A robot's drive wheel, 160 mm in diameter and 50 mm wide, pokes up through a bay in a steel plate, and whatever its tread throws must not reach the belt and circuit boards above. Take the plate's top face and the robot's centre line as datums. The wheel spans 154 to 204 mm out from the centre line; its axle lies 70 mm below the face, rising to 61.6 mm below and moving 1 mm toward the nose at the end of its suspension travel. The bay is 144 mm long, starts 136 mm out and runs out through the plate's edge at 213 mm; beyond it stands the robot's side cover, its inside 222 mm out. From 76 mm before and behind the axle onward, rubber switch strips on the plate's edge, flush with its top face, fill the gap to the cover but for about 1 mm. M4 threads wait at 144 and 200 mm out, 79 mm before and behind the axle. A toothed belt runs over the wheel at about 160 mm out, its lower edge 23.5 mm above the face. Yearly need: 2,000.

Height decides this cover. At full travel the tread stands about 18.4 mm above the plate and the belt starts at 23.5, so wall and both gaps share some 5 mm. I use a 1.5 mm wall. The hump's inside has a radius of 82 mm about a line 62 mm below the plate, so its crown is at 20 mm inside and 21.5 outside. That leaves about 1.6 mm to the tread at the crown, 1 mm low down toward the nose, and 2 mm to the belt.

At 2,000 a year a mould pays, and ABS holds such a thin shell to shape. The side walls lean 3 degrees to leave the tool. Inside they are 56 mm apart at the crown, 3 mm clear of the wheel on each side, and wider below.

A flat flange of 80 x 172 mm laps the bay's ends by 14 mm and its inner edge by 4 mm, and takes four M4 screws. A 1 mm fillet joins it to the hump.

A soft rubber strip shuts the outer side. The flange ends 212 mm out and the side cover's inside lies at 222 mm, so the flange alone would leave a slot 10 mm wide along the bay, and grit and water could rise through it to belt and boards. The strip is 14 mm wide, 2 mm thick and 152 mm long, to reach from one switch strip to the other. It is glued under the flange's outer edge from 208 to 222 mm out, before the arch is fitted, with its two inner corners cut out 5 mm wide and 4 mm long to pass the plate; it is soft, so that the cover can still give when it is bumped. It is a piece of its own, cut from rubber sheet, so the model below is the arch alone.

CAD program (CadQuery, mm):

```python
"""Wheel arch. It covers the wheel's bay, to keep what the tread throws from belt and boards.

z counts from the floor, with the plate's top face at 150; x runs out from the robot's centre line, y = 0 is at the axle and the nose points to -y.
"""

import math
import cadquery as cq

CLEAR = {2.5: 2.9, 3: 3.4, 4: 4.5, 5: 5.5, 6: 6.6, 8: 9, 10: 11}
MAIN_Z, MAIN_T = 140, 10
MAIN_TOP = MAIN_Z + MAIN_T
ARCH_X, ARCH_FLANGE, ARCH_HOLES, ARCH_WALL = 172, (80, 172, 6), (56, 158), 1.5
ARCH_RADIUS, ARCH_Z, ARCH_INSIDE, ARCH_DRAFT = 82, 88, (151, 207), 3  # the tread clears it even at the end of the suspension travel


def tan(degrees):
    return math.tan(math.radians(degrees))


def arch_hump(out):
    """The room for the wheel's top, or that much more."""
    radius, (inner, outer) = ARCH_RADIUS + out, ARCH_INSIDE
    lean = radius * tan(ARCH_DRAFT)
    corners = [
        (inner - out - lean, 0),
        (outer + out + lean, 0),
        (outer + out, radius),
        (inner - out, radius),
    ]
    half = cq.Sketch().polygon(corners + corners[:1]).vertices(">Y").fillet(2 + out)
    above = cq.Workplane("XY", origin=(ARCH_X, 0, MAIN_TOP)).box(200, 200, 100, centered=(True, True, False))
    return (
        cq.Workplane("XY", origin=(0, 0, ARCH_Z))
        .placeSketch(half)
        .revolve(180, (0, 0, 0), (1, 0, 0))
        .intersect(above)
    )


width, length, corner = ARCH_FLANGE
flange_top = MAIN_TOP + ARCH_WALL

# The hump's foot, inside the outline of the flange's top face
foot = cq.selectors.BoxSelector(
    (ARCH_X - width / 2 + 1, -length / 2 + corner, flange_top - 0.1),
    (ARCH_X + width / 2 - 1, length / 2 - corner, flange_top + 0.1),
)

arch = (
    cq.Workplane("XY", origin=(ARCH_X, 0, MAIN_TOP))
    .placeSketch(cq.Sketch().rect(width, length).vertices().fillet(corner))
    .extrude(ARCH_WALL, taper=ARCH_DRAFT)
    .union(arch_hump(ARCH_WALL))
    .edges(foot)
    .fillet(1)
    .cut(arch_hump(0))
    .copyWorkplane(cq.Workplane("XY", origin=(ARCH_X, 0, flange_top)))
    .rarray(*ARCH_HOLES, 2, 2)
    .hole(CLEAR[4], ARCH_WALL)
)

# A soft rubber strip, glued under the flange's outer edge, shuts the slot to the side cover
result = arch
```
